- Job: hold a mower's slide-in battery behind a rear hatch, and keep rain away from the electronics ahead of it.
- Datum: ground under the rear axle; x across, y aft, z up, in mm.
- Battery: 76 wide, y -35 to 79, z 124 to 195, 0.65 kg, drawn out aft. Its latch tooth, 16 wide, drops 3.6 below it at y 67 to 72.
- Contacts: a block with a 30 × 12 nose at z 133 enters from the front, with screws at x ±23.
- Guide frame for the battery: 97 wide, z 147 to 204, held on the bay's face at y 58 by two 2.9 screws at x ±44.5, z 199.
- Cover above: four 3.5 screws from below into bosses ending at z 200, at (±52, -20) and (±85, 31). Two keepers under it, at x ±48 to 52 and y 36, reach down to z 210.6, just over the hatch's pins.
- Hatch: 148 wide, sill at z 111. Its 3 mm pins lie at y 36, z 209, x ±48 to 53, and come in from above. Spring balls on its arms face inward at (±52, 53, 210) when open.
- Rain drips from the hatch's upper seam, near y 57.
- 20,000 a year, outdoors.

One piece has to guide the battery, carry the hatch and manage water, so it is moulded in ASA with 2.3 mm walls.

The mould draws fore and aft, the way the battery moves. The pocket leaves 0.3 mm at each side of the battery at its inner end and widens toward the rear. Two runners carry it, and rails stand beside it where the pocket opens into the chamber.

Water is led away, not only sealed out. A gutter across the roof, 5 wide and 4 deep, catches the drip from the seam and spills it to both sides. A raised rim stands along both sides of the opening, with side gutters outside it.

The latch drops through a slot in the shelf only; the bay's floor below stays closed, so the slot opens no way into the electronics.

The hinge slots are open at the top, so the bay can rise round the hatch's pins in assembly; the cover's keepers then close them over the pins. One slide from above forms these slots, the roof gutter and the latch slot. Shallow grooves catch the hatch's spring balls.

CAD program (CadQuery, mm):

```python
"""Battery bay."""

import math
import cadquery as cq

DRAFT = 1
CORNER_R = 1.2
FORE = (0, -1, 0)
AFT = (0, 1, 0)
SIDES = (1, -1)
PILOT = {2.9: 2.3, 3.5: 2.8, 4.2: 3.35}  # cored holes for thread-forming screws
SEAM, SEAM_GAP, SKIN_TOP, SHELL_WALL = 98, 1, 225, 3
SKIN_ROWS = [(SEAM + SEAM_GAP, -330, 128, 157, -167, 2.1, 7, 0.21), (133, -327, 126, 144, -172, 2.1, 7, 0.14), (165, -328, 117, 132, -168, 2.1, 7, 0.12),
             (191, -308, 106, 111, -132, 2, 6, 0.1), (212, -193, 92, 105, -55, 2, 6, 0.03), (224, -93, 64, 108, 0, 2, 5, 0), (SKIN_TOP, -56, 0, 36, -28, 2, 2.5, 0)]
SCOOP_X, SCOOP_LEAN = 116.5, 4  # flat of the wheel wells
SCOOP_FLARES = ((-69, 69), (40, 225))  # where the flat ends ahead and behind, and the radius it runs out with
HATCH_HALF = 74
HATCH_SILL = 111
HATCH_PIVOT = (36, 209)
HATCH_DETENT = (0.75, 17)
HATCH_PIN_SLOT = (47.8, 52.8)
BAY_WALL, BAY_FRONT, BAY_BACK, BAY_TOP, RIM_LOW, RIM_HIGH, RIM_STEP, SHELF_END, SHELF_STEP = 2.3, 24, 58, 213, 62, 52, 179.5, 99, 141
RIM_TAB = (87, 193)
RAIL = (45.5, 96, 146)
ROOF_END = 64
ROOF_GUTTER = (54.5, 59.5, BAY_TOP - 4)  # across the roof, under the hatch's seam: front, rear and floor
GUIDE_SCREWS = ((44.5, 199), (-44.5, 199))
BAY_LUGS, BAY_LUG_Z = ((-52, -20), (52, -20), (-85, 31), (85, 31)), 197
PACK_HALF = 38
PACK_Y = (-35, 79)
PACK_Z = (124, 195)
LATCH_FRONT = 66.3
LATCH_SLOT = (LATCH_FRONT - 0.3, LATCH_FRONT + 7.1)
TERMINAL_Z = 133
TERMINAL_SCREW_X = 23
DOCK_Y = PACK_Y[0] - 0.5 - BAY_WALL
BAY_SPRUE = (0, DOCK_Y, 165)


def tan(degrees):
    return math.tan(math.radians(degrees))


def polar(r, degrees):
    return r * math.cos(math.radians(degrees)), r * math.sin(math.radians(degrees))


def group(shapes):
    """Several solids on one stack, to be joined or cut at once."""
    return cq.Workplane().newObject(shapes)


def peg(at, way, length, d, draft=DRAFT):
    """A round boss or core pin: d across at its root, and tapering by the draft."""
    return cq.Solid.makeCone(d / 2, d / 2 - length * tan(draft), length, cq.Vector(at), cq.Vector(way))


def pilot(at, way, depth, screw):
    """The cored hole for a thread-forming screw, with its lead-in."""
    mouth = cq.Solid.makeCone(PILOT[screw] / 2 + 0.4, PILOT[screw] / 2 - 0.1, 0.6, cq.Vector(at), cq.Vector(way))
    return peg(at, way, depth, PILOT[screw], 0.55).fuse(mouth)


def contour(corners, level, inset, axis):
    """A closed outline through corners (u, v, radius), drawn in by inset, on a plane across that axis."""
    place = {"z": lambda p: cq.Vector(p.x, p.y, level), "x": lambda p: cq.Vector(level, p.x, p.y), "y": lambda p: cq.Vector(p.x, level, p.y)}[axis]
    points, edges, bends = [cq.Vector(c[0], c[1]) for c in corners], [], []
    hand = math.copysign(1, sum(a.cross(b).z for a, b in zip(points, points[1:] + points[:1])))
    for k, p in enumerate(points):
        a, b = (p - points[k - 1]).normalized(), (points[(k + 1) % len(points)] - p).normalized()
        turn = math.atan2(a.cross(b).z, a.dot(b))
        p = p + cq.Vector(-a.y - b.y, a.x + b.x) * (hand * inset / (1 + a.dot(b)))
        r = corners[k][2] - inset * math.copysign(1, turn * hand) if len(corners[k]) > 2 and corners[k][2] else 0
        run = r * math.tan(abs(turn) / 2)
        bends.append((p - a * run, p + (b - a).normalized() * (r / math.cos(turn / 2) - r), p + b * run, r))
    for (start, middle, end, r), following in zip(bends, bends[1:] + bends[:1]):
        if r:
            edges.append(cq.Edge.makeThreePointArc(place(start), place(middle), place(end)))
        edges.append(cq.Edge.makeLine(place(end), place(following[0])))
    return cq.Wire.assembleEdges(edges)


def prism(corners, start, end, draft=DRAFT, axis="z"):
    """That outline at start, drafted toward end. Along x the corners are (y, z); along y they are (x, z)."""
    first, last = contour(corners, start, 0, axis), contour(corners, end, abs(end - start) * tan(draft), axis)
    return cq.Solid.makeLoft([first, last], True) if draft else cq.Solid.extrudeLinear(first, [], last.Center() - first.Center())


def slab(u0, u1, v0, v1, start, end, r=0, draft=DRAFT, axis="z"):
    return prism([(u0, v0, r), (u1, v0, r), (u1, v1, r), (u0, v1, r)], start, end, draft, axis)


def mirrored(half):
    """A whole outline from the corners of its +x half."""
    return [*half, *((-c[0], *c[1:]) for c in reversed(half))]


def inside_corners(part):
    """The edges at which two faces of a moulding meet in a sharp inside corner."""
    corners = []
    for edge in part.Edges():
        middle = edge.positionAt(0.5)
        normals = [face.normalAt(middle) for face in edge.ancestors(part, "Face").Faces()]
        if len(normals) == 2 and normals[0].cross(normals[1]).Length > 0.5:
            # a step out of one face and into the other stays in the material only at an inside corner
            if part.isInside(middle + (normals[0] - normals[1]) * 0.01):
                corners.append(edge)
    return corners


def spline(points, tangents=None):
    return cq.Edge.makeSpline(points, tangents=tangents, parameters=list(range(len(points))), scale=False)


def skin_row(t):
    rows = SKIN_ROWS
    while len(rows) > 1:
        rows = [[u + (v - u) * t for u, v in zip(a, b)] for a, b in zip(rows, rows[1:])]
    return rows[0]


def scooped(x, y, z):
    """A half width, blended into the wheel well."""
    (front, front_r), (rear, rear_r) = SCOOP_FLARES
    well = SCOOP_X - (z - SEAM) * tan(SCOOP_LEAN) + max(front - y, 0) ** 2 / (2 * front_r) + max(y - rear, 0) ** 2 / (2 * rear_r)
    return x / (1 + (x / well) ** 50) ** (1 / 50)


def skin_ring(t, count=56):
    """Evenly spaced points on the +x half of a level section, from nose to tail."""
    z, nose, tail, half, widest, ahead, behind, taper = skin_row(t)
    fine = []
    for k in range(1201):
        across, along = polar(1, -90 + k * 0.15)
        n, end, cut = (ahead, widest - nose, 0) if along < 0 else (behind, tail - widest, taper)
        r = (abs(across) ** n + abs(along) ** n) ** (-1 / n)
        y = widest + end * r * along
        fine.append(cq.Vector(scooped(half * r * abs(across) * (1 - cut * (r * along) ** 2), y, z), y, z))
    run = [0]
    for a, b in zip(fine, fine[1:]):
        run.append(run[-1] + (b - a).Length)
    points, i = [fine[0]], 0
    for k in range(1, count):
        s = run[-1] * k / count
        while run[i + 1] <= s:
            i += 1
        points.append(fine[i] + (fine[i + 1] - fine[i]) * ((s - run[i]) / (run[i + 1] - run[i])))
    return [*points, fine[-1]]


def ways_along(points):
    return [cq.Vector(1, 0), *((b - a).normalized() for a, b in zip(points, points[2:])), cq.Vector(-1, 0)]


def closed(points):
    """The whole outline from its +x half."""
    first, last = cq.Vector((points[1] - points[0]).Length, 0), cq.Vector(-(points[-1] - points[-2]).Length, 0)
    return cq.Wire.assembleEdges([spline(points, [first, last]), spline([cq.Vector(-p.x, p.y, p.z) for p in points[::-1]], [last, first])])


def skin(depth=0):
    """The mower's body above the seam as one solid, or what lies that depth inside it."""
    rings = []
    for t in (k / 22 for k in range(23)):
        points, above = skin_ring(t), skin_ring(t + 0.001)
        normals = [way.cross(q - p).normalized() for p, q, way in zip(points, above, ways_along(points))]
        if t in (0, 1):  # the first and last sections stay level
            normals = [cq.Vector(0, 0, 1) if t else cq.Vector(n.x, n.y) * (1 / (1 - n.z ** 2)) for n in normals]
        rings.append(closed([p - n * depth for p, n in zip(points, normals)]))
    return cq.Solid.makeLoft(rings)


def rim_section(inset):
    return mirrored([(RIM_LOW - inset, HATCH_SILL - BAY_WALL + inset), (RIM_LOW - inset, RIM_STEP - inset), (RIM_HIGH - inset, RIM_STEP - inset), (RIM_HIGH - inset, BAY_TOP - inset)])


def pocket_section(grow):
    half, low, high = PACK_HALF + 0.3 + grow, PACK_Z[0] - 0.4 - grow, PACK_Z[1] + 0.5 + grow
    return mirrored([(half, low, 1 + grow), (half, high, 7 + grow)])


def roof_gutter(wall=0):
    """It leads the rain from the hatch's seam to both sides, past the pack; with wall, what lies that far outside it."""
    (front, rear, floor), half = ROOF_GUTTER, HATCH_PIN_SLOT[1]
    if wall:
        return prism([(front - wall, BAY_TOP), (front - wall, floor - wall + 0.1, CORNER_R + 1), (BAY_BACK - 1, floor - wall), (rear + wall, floor - wall + 0.1, CORNER_R + 1), (rear + wall, BAY_TOP)], -half, half, 0, "x")
    return prism([(front - 0.1, BAY_TOP + 1), (front, floor, CORNER_R), (rear, floor, CORNER_R), (rear + 0.1, BAY_TOP + 1)], -half, half, 0, "x")


def bay_hollows():
    """What is formed from the rear: chamber, the pack's pocket and the gutters."""
    shelf, step_x, (tab_end, tab_top) = PACK_Z[0] - 1, PACK_HALF + 1.6, RIM_TAB
    shelf_plate = prism(mirrored([(step_x + BAY_WALL + 0.4, shelf - BAY_WALL - 0.6, CORNER_R + BAY_WALL + 1), (step_x + BAY_WALL + 0.4, SHELF_STEP - BAY_WALL - 0.3), (65, SHELF_STEP - BAY_WALL - 0.3), (65, SHELF_STEP + 0.3),
                                  (step_x - 1, SHELF_STEP + 0.3), (step_x - 1, shelf + 0.3, 3)]), BAY_BACK - 1, SHELF_END, 0.5, "y")
    chamber = prism(rim_section(BAY_WALL + 0.2), BAY_BACK, 135, -0.5, "y").cut(shelf_plate, roof_gutter(BAY_WALL))
    pocket = prism(pocket_section(0), DOCK_Y + BAY_WALL, SHELF_END + 1, -0.5, "y")
    gutters = [prism([(s * x, z) for x, z in ((RIM_LOW + 0.7, HATCH_SILL + 0.6), (HATCH_HALF + 1.2, HATCH_SILL + 0.6), (HATCH_HALF + 1.2, 220), (RIM_HIGH + 0.3, 220), (RIM_HIGH + 0.3, RIM_STEP + 0.7), (RIM_LOW + 0.7, RIM_STEP + 0.7))],
                     BAY_FRONT + BAY_WALL, 135, -0.5, "y") for s in SIDES]
    tabs = [slab(s * (RIM_LOW - BAY_WALL - 0.6), s * (RIM_LOW + 0.7), RIM_STEP - 2, tab_top, BAY_FRONT + BAY_WALL, tab_end, 0, 0.5, "y") for s in SIDES]  # they leave the hatch's arms room
    return [chamber.fuse(pocket), *(gutter.cut(tab) for gutter, tab in zip(gutters, tabs))]


def bay_rails():
    """Two runners under the pack, and two rails beside it."""
    x, end, top = RAIL
    runners = [prism([(s * 25.4, DOCK_Y + 1), (s * 28.6, DOCK_Y + 1), (s * 27.5, PACK_Y[1]), (s * 26.5, PACK_Y[1])], PACK_Z[0] - 2, PACK_Z[0], 0) for s in SIDES]
    return runners + [prism([(BAY_BACK - 1, SHELF_STEP - 1), (end, SHELF_STEP - 1), (end - 1, top - 0.3, 4), (BAY_BACK - 1, top)], s * 40, s * 55, 0, "x")
                      .intersect(slab(s * x, s * (x + BAY_WALL), SHELF_STEP - 2, top + 1, BAY_BACK - 1, end, 0, 0.55, "y")) for s in SIDES]


def bay_grooves():
    """The hatch's spring balls drop into these and hold it open."""
    across, along = HATCH_DETENT
    y, z = HATCH_PIVOT[0] + along, HATCH_PIVOT[1] + across
    return [prism([(s * (RIM_HIGH + u), z + v) for u, v in ((0.6, -1.9), (-0.55, -0.4), (-0.55, 0.4), (0.6, 1.9))], y - 3, 90, -0.5, "y") for s in SIDES]


def bay_cross_holes():
    """What a slide forms from above: the roof's gutter, the slots for the hatch's pins, and the latch's slot, which pierces the shelf only."""
    y, z = HATCH_PIVOT
    slots = [prism([(y - 1.9, 235), (y - 1.55, z - 1.55, 1.5), (y + 1.55, z - 1.55, 1.5), (y + 1.9, 235)], s * HATCH_PIN_SLOT[0], s * HATCH_PIN_SLOT[1], 0, "x") for s in SIDES]
    return slots + [roof_gutter(), slab(-9, 9, *LATCH_SLOT, PACK_Z[0] - 5, 235, 0, -0.55)]


def bay_blank():
    """The bay before it is trimmed to the shell."""
    outer, sill, lug_end = HATCH_HALF + 1.2 + BAY_WALL, HATCH_SILL - BAY_WALL + 0.4, BAY_LUGS[0][1] - 6
    bay = cq.Workplane(obj=prism(mirrored([(outer, sill, CORNER_R + BAY_WALL), (outer, BAY_TOP)]), BAY_FRONT, 135, -0.5, "y"))
    bay = bay.cut(group([prism(rim_section(BAY_WALL), BAY_FRONT - 1, BAY_BACK - BAY_WALL, 0.5, "y").cut(roof_gutter(BAY_WALL))]))  # cored from the front
    bay = bay.union(group([prism(pocket_section(BAY_WALL), DOCK_Y, BAY_BACK, -0.5, "y")]))
    for x, y in BAY_LUGS:  # lugs
        s = math.copysign(1, x)
        root, start, end = (outer - 1, BAY_FRONT, 135) if y > 0 else (PACK_HALF - 8, lug_end, BAY_BACK)
        bay = bay.union(group([slab(s * root, x + s * 6, BAY_LUG_Z + 0.08, BAY_LUG_Z + 2.92, start, end, 0, -0.55, "y")]))
    bay = bay.cut(group(bay_hollows()))
    corners = [e for e in inside_corners(bay.val()) if round(e.positionAt(0.5).y) not in (BAY_FRONT, lug_end)]
    bay = bay.newObject(corners).fillet(CORNER_R)
    bay = bay.union(group(bay_rails()))
    bay = bay.union(group([peg((s * TERMINAL_SCREW_X, DOCK_Y, TERMINAL_Z), FORE, 6, 6.4) for s in SIDES] + [peg(BAY_SPRUE, FORE, 6, 4.6)]))
    bay = bay.union(group([peg((x, BAY_BACK - 1, z), FORE, 8, 6.4) for x, z in GUIDE_SCREWS]))
    bay = bay.cut(group([slab(x - 1.9, x + 1.9, y - 10, y + 1.9, BAY_LUG_Z - 1, BAY_LUG_Z + 4, 1.8, 0) for x, y in BAY_LUGS]))  # the lugs' slots
    bay = bay.cut(group([slab(BAY_WALL + 0.3 - RIM_HIGH, RIM_HIGH - BAY_WALL - 0.3, BAY_TOP - 5, BAY_TOP + 5, ROOF_END, 135, 0, -0.5, "y")]))  # the roof's end
    bay = bay.cut(group(bay_grooves() + bay_cross_holes() + [pilot((x, BAY_BACK, z), FORE, 7, 2.9) for x, z in GUIDE_SCREWS]))
    bay = bay.cut(group([pilot((s * TERMINAL_SCREW_X, DOCK_Y - 6, TERMINAL_Z), AFT, 7.2, 2.9) for s in SIDES]))
    return bay.cut(group([slab(-15.2, 15.2, TERMINAL_Z - 6.2, TERMINAL_Z + 6.2, DOCK_Y - 1, DOCK_Y + BAY_WALL + 1, 1, 0, "y")]))  # window for the terminals


result = bay_blank().intersect(cq.Workplane(obj=skin(SHELL_WALL + 0.5)))
```
